Needed: 20,000 a year, to close the open front of a mower's carrying handle.

The handle is an ASA channel, bent into a symmetrical loop, with lips 2.5 mm thick. Datum: ground under the rear axle, x across, y to the tail, z up. Corners of half the loop, as outer x, z / inner x, z / y of the lips' ends, outer and inner:
- 86, 213 / 53, 213 / 17, 17
- 86, 223 / 53, 223 / 17, 17
- 84, 235 / 54, 235 / 18, 17
- 78, 250 / 59, 250 / 37, 38
- 69, 277 / 54, 272 / 59, 61
- 59, 297 / 49, 286 / 67, 69
- 28, 302 / 24, 291 / 70, 72

Parabolas between the midpoints of the sides round the corners.

The hand pulls the crossbar up and back with 190 N, and the closed handle must bear it as one piece. It lives in sun and rain, and fingers wrap round its front edges.

The face has to turn an open channel into a closed tube, since an open one twists easily under a pull at the crossbar. That calls for a joint along both lips over the whole loop, so I weld it. ASA welds to the ASA channel and stands sunlight.

It is a moulded strip, 3 mm thick from front to back, that follows the lips from foot to foot. Where the loop leans most, at a height of about 242 mm, that leaves only 1.8 mm square to its face over the lips, and 2.4 mm between them, where the step backs it. Its width falls from 33 mm at the feet to about 11 mm at the crossbar, as the channel's does.

A step on the back, 1 mm high, enters the channel with 0.3 mm of play to each lip. It holds the face in place during welding. But a back that lay flat on the lips' ends would have nothing to melt, and such a weld can't be trusted to close the tube. So a ridge 0.5 mm high and 1 mm wide runs along the middle of each lip's seat, for ultrasonic welding; the step still enters by 0.5 mm before the ridge melts. The front edges have 1.5 mm radii for the fingers.

The whole loop leans back without undercuts, so the mould opens fore and aft and needs no slide.

The part in FreeCAD (millimetres):

```python
"""Handle face. Shuts the channel; its step locates it for welding."""

import math

import FreeCAD as App
import Part
from FreeCAD import Vector

WALL = 3
THIN_WALL = 2.5
RIDGE_W, RIDGE_H = 1, 0.5  # along the middle of each lip's seat; melts in ultrasonic welding
HANDLE = [(86, 213, 53, 213, 14, 14, 42, 42), (86, 223, 53, 223, 14, 14, 42, 42), (84, 235, 54, 235, 15, 14, 42, 47),
          (78, 250, 59, 250, 34, 35, 60, 73), (69, 277, 54, 272, 56, 58, 81, 93), (59, 297, 49, 286, 64, 66, 89, 96),
          (28, 302, 24, 291, 67, 69, 93, 96)]


def outline(*corners):
    """A polygon; a third number at a corner rounds it. The last corner stays sharp."""
    points = [Vector(c[0], c[1], 0) for c in corners]
    edges = []
    last = points[-1]
    for i, corner in enumerate(corners):
        point = points[i]
        if len(corner) > 2:
            radius = corner[2]
            back = (points[i - 1] - point).normalize()
            ahead = (points[(i + 1) % len(points)] - point).normalize()
            half_angle = back.getAngle(ahead) / 2
            reach = radius / math.tan(half_angle)
            start, end = point + back * reach, point + ahead * reach
            middle = point + (back + ahead).normalize() * (radius / math.sin(half_angle) - radius)
            edges.append(Part.LineSegment(last, start).toShape())
            edges.append(Part.Arc(start, middle, end).toShape())
            last = end
        else:
            edges.append(Part.LineSegment(last, point).toShape())
            last = point
    return Part.Wire(edges)


def blend(a, corner, b, shares):
    return [a * (1 - t) ** 2 + corner * (2 * t * (1 - t)) + b * (t * t) for t in shares]


def handle_loft(corners):
    """A loft round the handle's loop, blended at each of its corners. corners gives a section's outline from its width and
    its front y, outside and inside; the outline's first number runs inward from the outer face."""
    rails = []
    for x, y in ((0, 4), (2, 5)):
        half = [Vector(row[x], row[y], row[x + 1]) for row in HANDLE]
        loop = half + [Vector(-p.x, p.y, p.z) for p in half[::-1]]
        knots = [loop[0], *((a + b) * 0.5 for a, b in zip(loop[1:-2], loop[2:-1])), loop[-1]]
        rails.append([p for a, corner, b in zip(knots, loop[1:], knots[1:]) for p in blend(a, corner, b, (0, 1 / 3, 2 / 3))] + [loop[-1]])
    sections = []
    for outer, inner in zip(*rails):
        way = Vector(inner.x - outer.x, 0, inner.z - outer.z)
        up = Vector(0, 1, 0)
        wire = outline(*corners(way.Length, outer.y, inner.y))
        wire.Placement = App.Placement(Vector(outer.x, 0, outer.z), App.Rotation(way, up, way.cross(up)))
        sections.append(wire)
    return Part.makeLoft(sections, True, False, False, 8)


def section(w, front, inner_front):
    t, y = THIN_WALL + 0.3, lambda u: front + (inner_front - front) * u / w
    ridge = lambda middle: [(middle + side * RIDGE_W / 2, y(middle + side * RIDGE_W / 2) + WALL + high)
                            for side, high in ((1, 0), (0, RIDGE_H), (-1, 0))]
    return ((0.15, front, 1.5), (w - 0.15, inner_front, 1.5), (w, inner_front + WALL), *ridge(w - THIN_WALL / 2), (w - t, y(w - t) + WALL),
            (w - t - 0.1, y(w - t) + WALL + 1), (t + 0.1, y(t) + WALL + 1), (t, y(t) + WALL), *ridge(THIN_WALL / 2), (0, front + WALL))


result = handle_loft(section)
Part.show(result)
```
